Please design the turning plug of a glass solvent tap. The origin lies where the plug's axis meets the flow line; z points to the handle.

The glass bore is ground 1 in 5 on diameter, 10 mm wide at the origin, from z -13 to 13. Its two flow openings are 4 mm. Below it, in this order, come a washer 2 mm thick, an O-ring for a 6 mm shaft squeezed to 1.6 mm, and an M6 x 1 nut 9 mm high, which pulls the plug tight. The washer's hole is 6.2 mm with a flat 2.3 mm from the axis, and it must turn with the plug, or the nut works loose. A 6 mm handle rod crosses at z 21.

A quarter turn opens the tap, with 0.3 N m at most. No grease is allowed: hexane, acetone and ethanol pass through to be reused. The tap has to stay usable as it wears. 1,800 a year.

No grease and three solvents point to PTFE, which slides on ground glass and seals by yielding to it. The plug is turned from rod, then cross-drilled and given its flat.

The cone runs from z -11.5 to 14. It ends 1.5 mm short of the glass's lower face, and that is the travel left for wear. The flow bore is 3 mm, smaller than the glass openings, so it still lines up when the plug sits a little deeper.

Below the cone, a 6 mm stud reaches z -26, through washer, O-ring and nut. A flat 2.2 mm from the axis keys the washer with 0.1 mm of play, so the nut isn't rubbed loose.

The head is 12.8 mm wide and carries a 5.9 mm hole that grips the 6 mm rod. The hole runs parallel to the flow bore, so the handle shows whether the tap is open. PTFE grows more than glass, so the nut is slackened before hot sterilising.

The part in FreeCAD (millimetres):

```python
"""Tap plug."""

import FreeCAD as App
import Part
from FreeCAD import Vector

TAP_R = 5
TAP_HALF = 13
TAP_TAPER = 0.1
TAP_BORE = 3
HANDLE_Z = 21
HANDLE_D = 6
PLUG_END = 26
STUD_FLAT = 2.2


def turned(profile):
    """Revolves a profile of (r, z), closed along the axis."""
    points = [(0, profile[0][1]), *profile, (0, profile[-1][1])]
    wire = Part.makePolygon([Vector(r, 0, z) for r, z in points + points[:1]])
    return Part.Face(wire).revolve(Vector(0, 0, 0), Vector(0, 0, 1), 360)


def plug_r(z):
    """The tap tapers 1 in 5."""
    return TAP_R + TAP_TAPER * z


HUB_R, CONE_END = plug_r(TAP_HALF + 1), 1.5 - TAP_HALF  # the plug can be drawn 1.5 further in as it wears
PLUG_PROFILE = [(2.4, -PLUG_END), (3, 0.6 - PLUG_END), (3, CONE_END), (plug_r(CONE_END), CONE_END), (HUB_R, TAP_HALF + 1), (HUB_R, PLUG_END + 0.5), (HUB_R - 0.5, PLUG_END + 1)]

plug = turned(PLUG_PROFILE)
bore = Part.makeCylinder(TAP_BORE / 2, 4 * HUB_R, Vector(-2 * HUB_R, 0, 0), Vector(1, 0, 0))
handle_hole = Part.makeCylinder((HANDLE_D - 0.1) / 2, 4 * HUB_R, Vector(-2 * HUB_R, 0, HANDLE_Z), Vector(1, 0, 0))
flat = Part.makeBox(2 * HUB_R, 2 * HUB_R, PLUG_END, Vector(-HUB_R, STUD_FLAT, CONE_END - PLUG_END))

result = plug.cut([bore, handle_hole, flat]).removeSplitter()
Part.show(result)
```
